Two copper rings, each 50 mm outside, 42 bore and 12 wide, carry up to 5 A of field current to an alternator's rotor at 3600 rpm and must be held on its knurled 28 mm steel shaft, insulated from it and from each other, in warm air with brush dust. From the face of the shaft's ball bearing the rings' middles lie 18 and 34 away, the shaft ends at 47, and the part must keep clear of the bearing, 3 short of which the shaft steps up toward the bearing's 30 mm bore; each ring has a wire soldered in its bore that has to reach one of two grooves on opposite sides of the shaft, which lead under the bearing. 20,000 are needed a year.

The part is an insulating sleeve that must stay round and tight when warm, so it is pressed in phenolic, which doesn't soften as a thermoplastic would. Ring seats and bore are then turned, so that the rings run true under the brushes.

The bore of 27.94 presses on the 28 mm shaft, whose knurl keeps the sleeve from turning when warmth eases the fit, since phenolic grows more than steel. The 41.9 outside leaves a film for glue in the rings. The sleeve is 40 long and ends 3 short of the bearing.

Between the rings stands a barrier 4 wide. At 49 across it is 0.5 below the rings' surface, so brushes can't touch it. It also stops each ring, which slides on from its own end.

A notch 6 wide runs in from each end, on opposite sides, right through the wall to the shaft. A ring can thus go on with its wire already soldered. Both notches are open along the mould's draw and need no slide.

The part in CadQuery (millimetres):

```python
"""Slip ring hub. x runs along the shaft's axis; the bearing's face lies at x = -401, and the shaft's end beyond the rings toward -x."""

import cadquery as cq

DRAFT = 1
BEARING_X = -401
RING_X = (-435, -419)
RING_W = 12
RING_BORE = 42
RING_SEAT = 28
HUB_X, PLASTIC_FIT, RING_GLUE, RING_BARRIER, LEAD_NOTCH = (RING_X[0] - 9, BEARING_X - 3), 0.06, 0.1, 49, 6
SIDES = (-1, 1)


def sleeve(d, bore, start, end):
    return cq.Workplane("YZ", origin=(start, 0, 0)).circle(d / 2).circle(bore / 2).extrude(end - start)


def lead_notches():
    notches = cq.Workplane()
    for x, end, s in zip(RING_X, HUB_X, SIDES):
        inward = cq.Plane(origin=(end, 0, 0), xDir=(0, 1, 0), normal=(-s, 0, 0))
        depth = abs(x - s * (RING_W / 2 - 1) - end)
        notch = (
            cq.Workplane(inward)
            .center(0, -RING_BORE / 2)
            .rect(LEAD_NOTCH, RING_SEAT)
            .extrude(depth, taper=DRAFT)
        )
        notches = notches.add(notch)
    return notches


# Each ring slides on from its own end up to the barrier, its lead in an open notch; the hub is then pressed on to a knurl
hub = sleeve(RING_BORE - RING_GLUE, RING_SEAT - PLASTIC_FIT, *HUB_X)
hub = hub.union(sleeve(RING_BARRIER, RING_SEAT, RING_X[0] + RING_W / 2, RING_X[1] - RING_W / 2))
for notch in lead_notches().vals():
    hub = hub.cut(cq.Workplane(obj=notch))

result = hub
```
